Folding rotor arm for a small drone, 200,000 a year. Origin on the rotor axis at the pod's rim; x outward, z up.

- Hinge: fixed 5 mm post at (−78, 2.4), in a pocket from z −8.1 to −0.5. A rubber ring on the pocket's floor, squeezed to 1.2 mm, bears on you. It folds 120° anticlockwise.
- Open stop: a wall parallel to the arm, 6.85 mm from the hinge axis towards −y.
- Detent: a leaf spring presses 8 N, its free nose 6.1 mm from the axis, at 210° from the open arm; it should ride over 0.7 mm.
- Motor 7 × 16 mm at x −8.59, face at z −4. Gear 14.8 mm across, underside of its teeth at z −2.4 and of its boss at z −2.9.
- Shaft 1.5 mm in two 3 × 2 mm bushes.
- Two 0.65 mm leads go through to the body.
- Cap above, foot plate and 5.5 mm cover strip below.

Loads: 0.5 N lift; 17 N pushed against the stop.

I mould beam, barrel, pod and motor sleeve in one piece of ABS, which fixes the gear centres. The beam is 8 mm wide and 11.5 deep, open below: the leads drop in and the mould opens straight. Its root is 7.2 mm deep, for 0.2 mm of play above and below in the pocket.

The barrel is 13 mm across, with a 5.2 mm bore for the post and a bump 0.7 mm high for the leaf. Leads pass between hub and barrel wall. The shove is the hard load: 17 × 78 N mm on a stop pad at most 6.8 mm from the axis is at least 195 N, so five webs tie the hub to the root. I expect yield near 18 N, which leaves almost no margin and needs a test.

The motor seat is 6.96 mm for a 7 mm can, with crush ribs below. The bush seats span 7 mm. The gear's room is 15.4 mm across, 0.3 mm clear all round.

The part in build123d (millimetres):

```python
"""Rear right arm."""

from functools import cache
from math import atan2, cos, radians, sin, tan
from build123d import *

WALL = 1.1
DRAFT = 0.7
SHUT_DRAFT = 3  # edges along which the mould's halves shut on each other
CORNER_R, RIB_R = 0.55, 0.3  # inside corners between walls, and at the roots of ribs and thin rings
PLAY = 0.1  # a side, between mouldings that move
SMALL_PILOT = 1.1
SMALL_HIGH = 1.16
ARM_W, ARM_H, ARM_CHAMFER, TAPER_X = 8, 11.5, 1.3, -17
ROOT_STEP, ROOT_H = 0.7, 7.2  # the root lies lower than the beam, and is shallower
ROOT_T, STOP_PAD = 1.5, 0.45  # the root's top wall, and a pad level with it that meets the open stop
HINGE_OFFSET = 2.4
BARREL_D = 13
POST_D = 5
THRUST_D = 9.6
RING_SQUEEZED = 1.2
BAND_H, CLICK_AT = 2.4, 210  # the barrel's full round top; degrees from the beam at which the nose stands when the arm is open
CLICK_BUMP = [(6.2, -0.1), (7.2, -1.1, 0.3), (6.95, -2, 1), (5, -4), (5.6, -1.6)]  # from the hinge, x towards the nose: a face at 45 degrees, a crest 0.7 high, a long ramp
ROOT_WEBS = [(-36, 11, 3.9, 1.8), (-88, 5.9, 3.9, WALL), (10, 6.2, 5.9, WALL), (62, 5.9, 5.9, WALL), (114, 5.9, 5.9, WALL)]
POD_D, POD_ROOM_D, POD_MOUTH_D, GEAR_ROOM_H, DECK = 17.5, 15.4, 15, 3, 1
SLEEVE_D = 9.6
CAP_SCREW_X = -13.2
LUG_W = 4
LUG_ANGLES = (-90, 0, 90)
COVER_T = 1.1
COVER_SCREW_XS = (-38, -22)
SOLE_T, FOOT_SCREW_Y, SOLE_REST = 1.4, 6, (-5.3, 4.6)  # the plate of a leg or foot, its two screws and two rests
TAB_W = 5
VENT_X, VENT_Y = -17.6, 1.3
REAR = dict(hinge=(28, 22), length=78, rim=23.2, drop=0, open=60, folded=180, step=(17, 21), ramp=(18, 26, 44), knee=11.3, jamb=6.8)
MODULE = 0.3
PINION_TEETH = 9
GEAR_TEETH = 48
CENTRES = MODULE * (PINION_TEETH + GEAR_TEETH) / 2 + 0.04
MOTOR_D = 7
MOTOR_FACE, MOTOR_SEAT = -GEAR_ROOM_H - DECK, 2.1
SHAFT_D = 1.5
BUSH_D, BUSH_L, BUSH_BOTTOM = 3, 2, -10


def toward(radius, angle, centre=(0, 0)):
    return centre[0] + radius * cos(radians(angle)), centre[1] + radius * sin(radians(angle))


def oblong(x0, x1, y0, y1, r=0):
    return [(x0, y0, r), (x1, y0, r), (x1, y1, r), (x0, y1, r)]


def outline(points, z=0, inset=0):
    """A closed wire through corners (x, y) or (x, y, radius), drawn in by inset."""
    spots = [Vector(p[0], p[1], z) for p in points]
    sense = 1 if sum(a.cross(b).Z for a, b in zip(spots, spots[1:] + spots[:1])) > 0 else -1
    corners = []
    for k, p in enumerate(points):
        a, b = (spots[k] - spots[k - 1]).normalized(), (spots[(k + 1) % len(spots)] - spots[k]).normalized()
        turn = atan2(a.cross(b).Z, a.dot(b))
        tip = spots[k] + Vector(0, 0, sense).cross(a + b) * (inset / (1 + a.dot(b)))
        r = max(p[2] - inset * (1 if turn * sense > 0 else -1), 0.2) if len(p) > 2 and p[2] else 0
        cut = r * tan(abs(turn) / 2)
        corners.append((tip - a * cut, tip + (b - a).normalized() * (r / cos(turn / 2) - r), tip + b * cut) if r else (tip,))
    edges = []
    for corner, following in zip(corners, corners[1:] + corners[:1]):
        edges += [Edge.make_three_point_arc(*corner)] if len(corner) > 1 else []
        edges.append(Edge.make_line(corner[-1], following[0]))
    return Wire(edges)


def drafted(points, z0, z1, draft=DRAFT, inset=0):
    """A prism that has this outline at z0 and narrows towards z1."""
    return Solid.make_loft([outline(points, z0, inset), outline(points, z1, inset + abs(z1 - z0) * tan(radians(draft)))], ruled=True)


def peg(at, d, z0, z1, draft=DRAFT):
    """A round boss or hole that has diameter d at z0 and narrows towards z1."""
    plane, h = Plane((*at, z0), x_dir=(1, 0, 0), z_dir=(0, 0, z1 - z0)), abs(z1 - z0)
    return Solid.make_cone(d / 2, d / 2 - h * tan(radians(draft)), h, plane) if draft else Solid.make_cylinder(d / 2, h, plane)


def boss(at, d, z0, z1, radius=CORNER_R):
    """A round boss that has diameter d at its end z0, and a fillet where it stands on a wall at z1."""
    foot, sunk = d / 2 + abs(z1 - z0) * tan(radians(DRAFT)), z1 + (0.5 if z1 > z0 else -0.5)
    profile = [(0, z0), (d / 2, z0), (foot, z1, radius), (foot + radius + 0.1, z1), (foot + radius + 0.1, sunk), (0, sunk)]
    return Pos(*at) * Solid.revolve(Plane.XZ * Face(outline(profile)), 360, Axis.Z)


def pilot(at, d, z0, z1):
    """A cored hole for a tapping screw that enters at z0."""
    return peg(at, d + 0.06, z0, z1, 0.55)


def lead_in(at, d, z, depth):
    """The chamfer at the mouth of a bore that runs up (depth > 0) or down from z."""
    return peg(at, d + 1.4 * abs(depth), z, z + 1.3 * depth, 35)


def across(profile, y0, y1):
    """A side profile (x, z), extruded from y0 to y1."""
    return Solid.extrude(Plane.XZ.offset(-y0) * Face(outline(profile)), (0, y1 - y0, 0))


def along(section, x0, x1):
    """A cross-section (y, z), extruded from x0 to x1."""
    return Solid.extrude(Plane.YZ.offset(x0) * Face(outline(section)), (x1 - x0, 0, 0))


def eased(room, end, radius=CORNER_R):
    """A room with a fillet round its floor (end 0) or its ceiling (end -1)."""
    return room.fillet(radius, room.faces().sort_by(Axis.Z)[end].edges())


def underside(arm):
    """The arm's lower edge from the side, from the hinge to the motor."""
    hinge, top = -arm["length"], -arm["drop"]
    root = top - ROOT_STEP - ROOT_H
    return [(hinge - 8, root), (hinge + arm["ramp"][0], root), *[(hinge + x, top - arm["knee"]) for x in arm["ramp"][1:]], (TAPER_X, top - ARM_H)]


def cover_seat(arm, x):
    """Where the cover's screw at x bears, with its head sunk."""
    (x0, z0), (x1, z1) = underside(arm)[3:]
    return round(z0 + (z1 - z0) * max(x - x0, 0) / (x1 - x0) + SMALL_HIGH + 0.1, 1)


def arm_body(arm):
    """Beam, hinge barrel, pod and motor sleeve in one, for an arm that folds anticlockwise."""
    top, half, motor = -arm["drop"], ARM_W / 2, (-CENTRES, 0)
    bottom, widest, root = top - ARM_H, top - ARM_CHAMFER, top - ROOT_STEP
    hinge, lean = (-arm["length"], HINGE_OFFSET), ARM_H * tan(radians(DRAFT))
    near, far = (hinge[0] + s for s in arm["step"])
    with BuildPart() as body:
        beam = [(half - ARM_CHAMFER, top), (half, widest), (half - lean, bottom)]
        add(along(beam + [(-y, z) for y, z in beam[::-1]], hinge[0], -CENTRES))
        add(across(underside(arm) + [(TAPER_X, bottom - 1), (hinge[0] - 8, bottom - 1)], -5, 5), mode=Mode.SUBTRACT)
        add(drafted([(hinge[0] - 9, -5), (near - 1, -5), (far + 1, 5), (hinge[0] - 9, 5)], root, top + 0.1, -55), mode=Mode.SUBTRACT)  # the slanted step
        add(peg(hinge, BARREL_D, widest, root - ROOT_H))
        add(peg(hinge, BARREL_D, widest, root, 8))
        add(drafted(oblong(hinge[0] + 2.5, hinge[0] + arm["jamb"], -half - STOP_PAD, 0.5 - half), widest, widest - 1.6, SHUT_DRAFT))
        # the channel for the leads, and its way round the hub and out of the barrel
        for ceiling, x0, x1 in ((top - WALL, far + 2.5, -CENTRES), (root - ROOT_T, hinge[0], far + 3)):
            channel = [(half - WALL - 0.55, ceiling), (half - WALL - 0.05, ceiling - 0.5), (half - WALL + lean - 0.07, bottom - 1)]
            add(along(channel + [(-y, z) for y, z in channel[::-1]], x0, x1), mode=Mode.SUBTRACT)
        add(eased(peg(hinge, BARREL_D - 2, bottom, root - ROOT_T), -1, RIB_R), mode=Mode.SUBTRACT)
        add(drafted([hinge, toward(12, 122, hinge), toward(16, 190, hinge), toward(12, 255, hinge)], bottom, root - BAND_H), mode=Mode.SUBTRACT)
        click = Pos(*hinge) * Rot(0, 0, CLICK_AT)  # the detent's bump, and a lead-in for the leaf beside it
        add(click * across([(BARREL_D / 2 - 0.6, root - BAND_H - 0.1), (BARREL_D / 2 + 0.1, root - BAND_H - 0.1), (BARREL_D / 2 + 0.1, root - BAND_H + 0.9)], -1, 3), mode=Mode.SUBTRACT)
        add([click * drafted(CLICK_BUMP, widest, end) for end in (root - PLAY, root - BAND_H + 0.05)])
        hub_bottom = root - ROOT_H - 2 * PLAY + RING_SQUEEZED
        add(peg(hinge, POST_D + 2.3, root - 0.5, hub_bottom))
        for angle, end, depth, thick in ROOT_WEBS:
            web = Pos(*hinge) * Rot(0, 0, angle) * drafted(oblong(POST_D / 2 + 0.3, end, -thick / 2, thick / 2), root - depth, root - 0.5, -DRAFT)
            add(web & along(oblong(WALL / 2 - half, BARREL_D, bottom, top), hinge[0] - BARREL_D, 0))
        add(peg(hinge, THRUST_D, root - 0.5, root + 2 * PLAY - 0.01))  # the rubber ring presses this face against the pocket's roof
        add(peg(hinge, POST_D + 2 * PLAY, root + 2 * PLAY, bottom), mode=Mode.SUBTRACT)
        add(lead_in(hinge, POST_D + 2 * PLAY, root + 2 * PLAY, -0.4), mode=Mode.SUBTRACT)
        # the pod
        add(peg((0, 0), POD_D, 0, bottom))
        for angle in LUG_ANGLES:
            add(Rot(0, 0, angle) * (drafted(oblong(7, 10, -LUG_W / 2, LUG_W / 2), 0.6, -2.6) & peg((0, 0), POD_D + 0.7, 1, -3)))
        add(eased(peg((0, 0), POD_MOUTH_D, bottom, MOTOR_FACE), -1), mode=Mode.SUBTRACT)
        add(peg(motor, SLEEVE_D, widest, bottom))
        add(peg(motor, SLEEVE_D, widest, 0))
        add([peg((CAP_SCREW_X, 0), 4, widest, end) for end in (0, min(widest - 0.5, MOTOR_FACE - 0.6))])
        if arm["drop"]:  # a collar where the screw's boss rises from the beam
            add(peg((CAP_SCREW_X + 1, 0), 6.6, widest, top + 2, 2))
        add(eased(peg((0, 0), POD_ROOM_D, -GEAR_ROOM_H, 2, -DRAFT), 0), mode=Mode.SUBTRACT)
        add(peg(motor, 4.4, MOTOR_FACE - 1, 1, -DRAFT), mode=Mode.SUBTRACT)
        add(peg(motor, MOTOR_D - 0.04, MOTOR_FACE, MOTOR_FACE - MOTOR_SEAT - 1, 0), mode=Mode.SUBTRACT)  # seat of a 7 mm coreless motor
        ribs = [Pos(*motor) * Rot(0, 0, angle) * drafted(oblong(MOTOR_D / 2 - 0.05, 5, -0.4, 0.4), 0, bottom + 0.6, 0) for angle in (60, 180, 300)]
        add(peg(motor, MOTOR_D + 0.15, MOTOR_FACE - MOTOR_SEAT, bottom, -DRAFT).cut(*ribs), mode=Mode.SUBTRACT)  # three crush ribs steady it
        add(peg(motor, MOTOR_D + 0.15, MOTOR_FACE - MOTOR_SEAT, MOTOR_FACE - MOTOR_SEAT + 0.4, 25), mode=Mode.SUBTRACT)
        add(peg(motor, MOTOR_D + 0.6, bottom, bottom + 0.4, 30), mode=Mode.SUBTRACT)
        add(boss((0, 0), BUSH_D + 2.15, BUSH_BOTTOM, MOTOR_FACE))  # boss with two seats for bushes 1.5 x 3 x 2
        add(peg((0, 0), SHAFT_D + 0.7, BUSH_BOTTOM, 0), mode=Mode.SUBTRACT)
        for mouth, way in ((-GEAR_ROOM_H, -1), (BUSH_BOTTOM, 1)):
            add(peg((0, 0), BUSH_D - 0.04, mouth, mouth + way * BUSH_L, 0), mode=Mode.SUBTRACT)
            add(lead_in((0, 0), BUSH_D - 0.1, mouth, way * 0.3), mode=Mode.SUBTRACT)
        add(drafted(oblong(6, 10, -TAB_W / 2 - PLAY, TAB_W / 2 + PLAY), bottom - 1, bottom + SOLE_T), mode=Mode.SUBTRACT)  # notch for the foot's tab
        add([peg((SOLE_REST[0], side * SOLE_REST[1]), 2, bottom + SOLE_T, MOTOR_FACE + 0.5, -DRAFT) for side in (-1, 1)])
        bosses = [((0, y), 3.6, bottom + SOLE_T, MOTOR_FACE) for y in (-FOOT_SCREW_Y, FOOT_SCREW_Y)]
        bosses += [((x, 0), 3, cover_seat(arm, x) + COVER_T, top - WALL) for x in COVER_SCREW_XS]
        for at, d, mouth, ceiling in bosses:
            add(peg(at, d, mouth, ceiling + 0.5, -DRAFT))
            add(pilot(at, SMALL_PILOT, mouth, min(mouth + 7, ceiling)), mode=Mode.SUBTRACT)
        add(pilot((CAP_SCREW_X, 0), SMALL_PILOT, 0, -3.6), mode=Mode.SUBTRACT)
        with BuildSketch(Plane.XY.offset(top + 1)):  # vents
            with Locations((VENT_X, -VENT_Y), (VENT_X, VENT_Y)):
                SlotOverall(3.6, 1.1)
        extrude(amount=-1 - WALL - 0.2, mode=Mode.SUBTRACT)
    return body.part


@cache
def make_rear_right_arm():
    return arm_body(REAR)


result = make_rear_right_arm()
```
